Outermost rib of a drone's wing, one in each wing, so 160 a year. It keeps two 0.62 mm ASA skins in shape between its neighbours, 92 mm away on either side.

Datum: the leading edge at this rib, and the chord line. The chord is 192 mm, the section 13% thick with 3% camber. A nose strip behind the skins' front seam ends at y 10. A rear channel's front face is at y 133.9. A carbon spar, 14 mm across, passes at y 63.5, 6 mm above the chord line. A 2 mm lead for the tip light runs somewhere behind the spar.

The skins grow with heat and the spar doesn't, so the rib travels up to 3 mm along it. Air load at 3 g is about 13 N. The wing sees -20 to 50 °C.

The rib belongs to the skins, not to the spar. I cut it from 1.5 mm ASA sheet, so it bonds to them with one adhesive and grows at their rate. A flat outline with holes is a minute of laser time, with no tool.

The edge follows the skins' inner faces less 0.18 mm for glue. It starts at y 10.2, just behind the nose strip, and stops 0.1 mm short of the rear channel.

The spar's hole is 14.2 mm: loose enough to slide, close enough to pass the air load across. It stays unbonded.

With 13 N to carry, most of the sheet is spare. Two tapered windows with round ends take it out, one ahead of the spar and one behind. They leave a rim under the skins, 2.9 mm at its thinnest, on top just ahead of the spar, and 7 mm of material beside the spar. The light's lead goes through the rear one.

The model, in OpenSCAD:

```openscad
// Rib I. y runs aft, with this rib's leading edge at y 564.5; z is up from the chord line; x 0 is the middle of the sheet.

$fn = 96;

BOND = 0.18;  // bond line under a formed skin
FIT = 0.1;  // bond line or play between cut pieces
KINK_X = 472;
TIP_X = 1198;
WING_LE = 533;
WING_LE_SWEEP = 2.9;
WING_TE = 833;  // at the centreline
WING_TE_SWEEP = -4;
FLAP_CHORD = 47;
WING_FOIL = [0.13, 0.03, 10.5, -2.8];  // thickness, camber, upper and lower surface at the hinge line
SKIN = 0.62;
RIB_X = [228, 310, 500, 606, 708, 810, 910, 1002, 1094];
RIB_T = 1.5;
RIB_RIM = 4.5;
NOSE_LAP = 10;
SPAR_Y = 628;
SPAR_Z = 6;
OUTER_SPAR_D = 14;
REAR_SPAR_W = 11;
CURVE_STEPS = 16;  // facets between two points of an aerofoil

function middle(span) = (span[0] + span[1]) / 2;

// Height of a surface at y, on a curve through its points that never overshoots them.
function height_at(points, y) =
    let (
        n = len(points),
        rates = [for (i = [0:n - 2]) (points[i + 1][1] - points[i][1]) / (points[i + 1][0] - points[i][0])],
        slopes = [
            rates[0],
            for (i = [1:n - 2])
                let (p = rates[i - 1], q = rates[i])
                (p * q > 0 ? 2 * p * q / (p + q) : 0),
            rates[n - 2]
        ],
        k = min(max(len([for (p = points) if (p[0] <= y) 1]) - 1, 0), n - 2),
        h = points[k + 1][0] - points[k][0],
        t = (y - points[k][0]) / h
    )
    hermite(points[k][1], points[k + 1][1], h * slopes[k], h * slopes[k + 1], t);

// From a to b as t goes from 0 to 1, with the slopes p and q at the ends.
function hermite(a, b, p, q, t) =
    (1 + 2 * t) * pow(1 - t, 2) * a + t * pow(1 - t, 2) * p
    + t * t * (3 - 2 * t) * b + t * t * (t - 1) * q;

function foil_plain(u, chord, side) =
    let (
        half = 5 * WING_FOIL[0] * (0.2969 * sqrt(u) - 0.126 * u - 0.3516 * pow(u, 2)
            + 0.2843 * pow(u, 3) - 0.1015 * pow(u, 4)),
        mean = WING_FOIL[1] * (1 - pow((u - 0.4) / (u < 0.4 ? 0.4 : 0.6), 2))
    )
    chord * (mean + side * half);

function foil_height(u, chord, side) =
    let (
        last = 1 - FLAP_CHORD / chord,
        at_hinge = side < 0 ? WING_FOIL[3] : WING_FOIL[2]
    )
    foil_plain(u, chord, side) + (at_hinge - foil_plain(last, chord, side)) * pow(u / last, 2);

// Stations and heights of one surface of a four-digit aerofoil, from its nose to the hinge line.
function foil_points(nose, hinge, side, inset = 0) =
    let (
        chord = hinge - nose + FLAP_CHORD,
        last = 1 - FLAP_CHORD / chord
    )
    [
        [nose + inset, 0],
        for (k = [1:14])
            let (
                u = last * pow(k / 14, 2),
                height = foil_height(u, chord, side),
                lean = atan((foil_height(u + 1e-6, chord, side) - height) / (1e-6 * chord))
            )
            [
                nose + u * chord + (k < 14 ? side * inset * sin(lean) : 0),
                height - side * inset * cos(lean)
            ]
    ];

// Slopes at the points of a smooth cubic curve, with the slopes at its two ends given.
function spline_slopes(points, first, last, i = 0, c = 0) =
    i == len(points) - 2
        ? [first - c * last, last]
        : let (
            k = 1 / (4 - c),
            next = (3 * (points[i + 2] - points[i]) - first) * k,
            rest = spline_slopes(points, next, last, i + 1, k)
        )
        concat([first - c * rest[0]], rest);

// A surface of an aerofoil through its points, square to the chord at the nose.
function foil_edge(points) =
    let (
        n = len(points),
        span = points[n - 1] - points[0],
        chord = span / norm(span),
        first = points[1] - points[0],
        slopes = spline_slopes(
            points,
            first - chord * (first * chord),
            (points[n - 1] - points[n - 2]) * 1.5 - (points[n - 2] - points[n - 3]) * 0.5
        )
    )
    [
        for (i = [0:n - 2], j = [0:CURVE_STEPS - 1])
            hermite(points[i], points[i + 1], slopes[i], slopes[i + 1], j / CURVE_STEPS),
        points[n - 1]
    ];

function wing_le(x) = WING_LE + max(x - KINK_X, 0) * tan(WING_LE_SWEEP);

function wing_te(x) = WING_TE + x * tan(WING_TE_SWEEP);

// One surface of the wing at x: straight rulings from the kink to the tip.
function wing_points(x, side, inset = 0) =
    let (
        a = foil_points(wing_le(KINK_X), wing_te(KINK_X) - FLAP_CHORD, side, inset),
        b = foil_points(wing_le(TIP_X), wing_te(TIP_X) - FLAP_CHORD, side, inset),
        t = (x - KINK_X) / (TIP_X - KINK_X)
    )
    [for (i = [0:len(a) - 1]) a[i] + (b[i] - a[i]) * t];

// The aerofoil at x, cut off at the hinge line.
module wing_section(x, inset = 0) {
    upper = foil_edge(wing_points(x, 1, inset));
    lower = foil_edge(wing_points(x, -1, inset));
    polygon(concat(upper, [for (i = [len(lower) - 1:-1:1]) lower[i]]));
}

x = RIB_X[8];

nose = wing_le(x);
end = wing_te(x + RIB_T / 2) - FLAP_CHORD - REAR_SPAR_W - FIT;
bays = [
    [nose + NOSE_LAP + 8, SPAR_Y - OUTER_SPAR_D / 2 - 7],
    [SPAR_Y + OUTER_SPAR_D / 2 + 7, end - 8]
];

// A rounded opening that leaves the rim above and below it.
module bay(ends) {
    hull()
        for (i = [0, 1]) {
            z = [for (side = [1, -1]) height_at(wing_points(x, side), ends[i])];
            r = (z[0] - z[1]) / 2 - RIB_RIM;
            translate([ends[i] + (i == 0 ? r : -r), middle(z)])
                circle(r);
        }
}

rotate([90, 0, 90])
    linear_extrude(height = RIB_T, center = true)
        difference() {
            wing_section(x + RIB_T / 2, SKIN + BOND);
            for (y = [nose + NOSE_LAP + 2 * FIT - 20, end + 20])
                translate([y, 0])
                    square([40, 60], center = true);
            for (ends = bays)
                bay(ends);
            translate([SPAR_Y, SPAR_Z])
                circle(OUTER_SPAR_D / 2 + FIT);
        }
```
